A control panel on a desktop mill needs a front layer that the user presses to work four switches and through which three lamps show. It is stuck to the floor of a recess 32 mm wide, 109 mm high and 0.7 mm deep, with 1.5 mm corner radii. From the middle of the recess, the switches are at x = 2 and z = -37.5, -18.1, 1.3 and 20.7 mm, each behind a 16 mm hole. Their 3.5 mm plungers end 0.4 mm behind the recess floor. The 3 mm lamps are at x = -11 and z = 9.5, 35.5 and 44.5 mm. Fingers press it many times a day in a dusty room, and 2,000 panels are built each year.

Four separate buttons would need guides and could rattle or fall out. One sheet of 0.5 mm PET can be both the panel face and the buttons, because it bends many times without cracking at small angles.

Each key is a 14.4 mm disc cut free by a 0.6 mm slit, except over 40 degrees on its right side. That leaves a hinge about 5 mm wide. The plunger sits roughly 7 mm from the hinge, so closing the 0.4 mm gap tilts the key only about 3 degrees.

The outline is 31.2 by 108.2 mm, which leaves 0.4 mm all round in the recess. At 0.5 mm thick, the film lies 0.2 mm below the surrounding face, where a passing hand won't lift its edge. The back is self-adhesive except under the keys, where glue would catch dust and stick to the plungers. The lamp windows are plain 3 mm holes.

The film does not keep dust out: the 0.6 mm slits and the windows are open to the switches and their board. The board's designer is therefore asked for dust-sealed switches, 7 mm high from the board like plain ones, and for lacquer on the board everywhere but on the plungers and in the plug socket. At that height the plungers still end 0.4 mm behind the recess floor, so the keys suit them.

A laser cuts slits, windows and outline in one set-up, with no die to make or keep sharp for the narrow slits.

The model, in build123d:

```python
"""Key film. Flat on z = 0, with a slit round each key and a window for each lamp.

The origin is the middle of the recess, on its floor; y here is the brief's z, and +z faces the user.
RECESS_X, RECESS_Z, KEYS and LAMPS are measured on the whole mill, so the recess's middle is taken off each key and lamp.
"""

import math
from build123d import *

RECESS_X = 181
RECESS_Z = 86.5
RECESS_W = 32
RECESS_H = 109
FILM_T, KEY_D, KEY_SLIT, KEY_HINGE = 0.5, 15, 0.6, 40  # each key is a tongue, uncut over this many degrees
KEYS = [(183, 49 + 19.4 * k) for k in range(4)]  # x, z: tool down, tool up, view, standby
LAMPS = [(170, 131), (170, 122), (170, 96)]  # x, z: scanning, milling, view
X, Y, Z = Vector(1, 0, 0), Vector(0, 1, 0), Vector(0, 0, 1)
ON_BASE = (Align.CENTER, Align.CENTER, Align.MIN)


def frame(origin, z_dir, x_dir=None):
    """A place given by its origin and its axes."""
    return Plane(origin, x_dir or (Y if abs(Vector(z_dir).X) > 0.9 else X), z_dir).location


def outline(points, radius=0):
    with BuildSketch() as sketch:
        Polygon(*points, align=None)
        if radius:
            fillet(sketch.vertices(), radius)
    return sketch.sketch


def rectangle(u0, u1, v0, v1, radius=0):
    return outline([(u0, v0), (u1, v0), (u1, v1), (u0, v1)], radius)


def prism(plane, sketch, length, mode, taper):
    """Extrudes along the plane's normal, or against it if the length is negative; a positive taper narrows it."""
    face, direction = plane * sketch.face(), plane.z_dir * math.copysign(1, length)
    if not taper:
        return extrude(face, amount=abs(length), dir=direction, mode=mode)
    with BuildPart(mode=Mode.PRIVATE) as drafted:
        extrude(face, amount=abs(length), dir=direction)
        draft([f for f in drafted.faces() if abs(f.normal_at().dot(direction)) < 0.5], Plane(plane.origin, z_dir=direction), taper)
    return add(drafted.part, mode=mode)


def along_z(sketch, z0, z1, mode=Mode.ADD, taper=0):
    """Extrudes a sketch in x and y."""
    prism(Plane.XY.offset(z0), sketch, z1 - z0, mode, taper)


def holes(points, direction, d, deep):
    with Locations(*[frame(p, direction) for p in points]):
        Cylinder(d / 2, deep, align=ON_BASE, mode=Mode.SUBTRACT)


with BuildPart() as film:
    along_z(rectangle(-RECESS_W / 2 + 0.4, RECESS_W / 2 - 0.4, -RECESS_H / 2 + 0.4, RECESS_H / 2 - 0.4, 1.5), 0, FILM_T)
    holes([(x - RECESS_X, z - RECESS_Z, 0) for x, z in LAMPS], Z, 3, FILM_T)
    with BuildSketch():
        with Locations(*[(x - RECESS_X, z - RECESS_Z) for x, z in KEYS]):
            Circle((KEY_D + KEY_SLIT) / 2)
            Circle((KEY_D - KEY_SLIT) / 2, mode=Mode.SUBTRACT)
            add(outline([(0, 0)] + [(KEY_D * 0.6, side * KEY_D * 0.6 * math.tan(math.radians(KEY_HINGE / 2))) for side in (-1, 1)]), mode=Mode.SUBTRACT)
    extrude(amount=FILM_T, mode=Mode.SUBTRACT)

result = film.part
```
